A keyed spur pinion on a servo motor's 35 mm shaft has to be kept from creeping off, by way of an M12 thread in the shaft's end. Take the pinion's outer face as datum: the shaft ends 2 mm inside it, the 10 mm keyway opens through it up to 20.8 mm from the axis, the tooth roots lie at 29 mm, and the back of a standing reducer is 22 mm away. The M12 cap screw's head takes 12 mm of that room. Straight teeth give no steady thrust, but the assembly turns at 3,000 rpm in grease; 100 a year.

The cap must press on the pinion and never on the shaft. Its spigot enters the bore by only 1.5 mm, so 0.5 mm stays free before the shaft's end and the screw's pull goes into the pinion. At 34.8 mm diameter the spigot also centres the cap, which matters at 3,000 rpm.

The disc is 44 mm across. That covers the keyway's mouth, by 0.6 mm at its corners, so the key cannot wander out, and stays well inside the tooth roots.

It is 8 mm thick. With the 12 mm screw head this leaves 2 mm to the standing reducer.

Without thrust, the cap's load is the screw's own pull. At 40 N m that is about 17 kN, on a lever of 9.5 mm from under the head to the edge of the pinion's bore. The moment across the disc is 17,000 x 9.5 / π = 51,000 N mm; on a section of 30.5 x 8 mm it gives 160 MPa, about half the 305 MPa at which normalised C45 yields. The full 70 kN of a 12.9 screw would give 650 MPa and dish the cap, so the screw is tightened to 40 N m only, with medium thread locker. The cap is turned and drilled 13.5 mm in two chuckings, with no milling.

The part in build123d (millimetres):

```python
"""Large end cap."""

import math
from typing import NamedTuple
from build123d import *

CLEARANCE = {3: 3.4, 4: 4.5, 5: 5.5, 6: 6.6, 8: 9, 10: 11, 12: 13.5, 16: 17.5}
LEAD = 0.5  # lead-in chamfer of seats and spigots


class Motor(NamedTuple):
    """A flanged servo motor; its flange face is z = 0 and the shaft points to +z."""

    side: float
    flange: float
    pilot: float
    circle: float
    m: int
    shaft: float
    reach: float
    key: float
    body: float
    brake: float
    encoder: float


MAIN_MOTOR = Motor(180, 18, 114.3, 200, 12, 35, 79, 10, 205, 50, 45)
ELBOW_MOTOR = Motor(130, 12, 110, 145, 8, 24, 58, 8, 115, 40, 55)
WRIST_MOTOR = Motor(80, 8, 70, 90, 6, 19, 40, 6, 85, 38, 30)
END_THREAD = {MAIN_MOTOR: (12, 28), ELBOW_MOTOR: (8, 19), WRIST_MOTOR: (6, 16)}  # in the shaft's end, DIN 332: size, depth
END_CAP = {MAIN_MOTOR: (44, 8), WRIST_MOTOR: (26, 4)}  # it clamps a pinion: diameter, thickness


def outline(points):
    """A flat face through (x, y) or (x, y, corner radius) points."""
    face = Face(Wire.make_polygon([p[:2] for p in points]))
    for x, y, radius in (p for p in points if len(p) > 2 and p[2]):
        face = face.fillet_2d(radius, [v for v in face.vertices() if math.hypot(v.X - x, v.Y - y) < 1e-6])
    return face if face.normal_at().Z > 0 else -face


def spun(profile):
    """The solid of an (r, z) profile about z."""
    return Solid.revolve(outline(profile).rotate(Axis.X, 90), 360, Axis.Z)


def turn(profile, *places, mode=Mode.ADD):
    add([place * spun(profile) for place in places or [Pos()]], mode=mode)


motor = MAIN_MOTOR

(d, t), spigot, bore = END_CAP[motor], motor.shaft / 2 - 0.1, CLEARANCE[END_THREAD[motor][0]] / 2
with BuildPart() as p:
    turn([(bore, -1.5), (spigot - LEAD, -1.5), (spigot, LEAD - 1.5), (spigot, 0), (d / 2, 0), (d / 2, t - LEAD), (d / 2 - LEAD, t), (bore, t)])

result = p.part
```
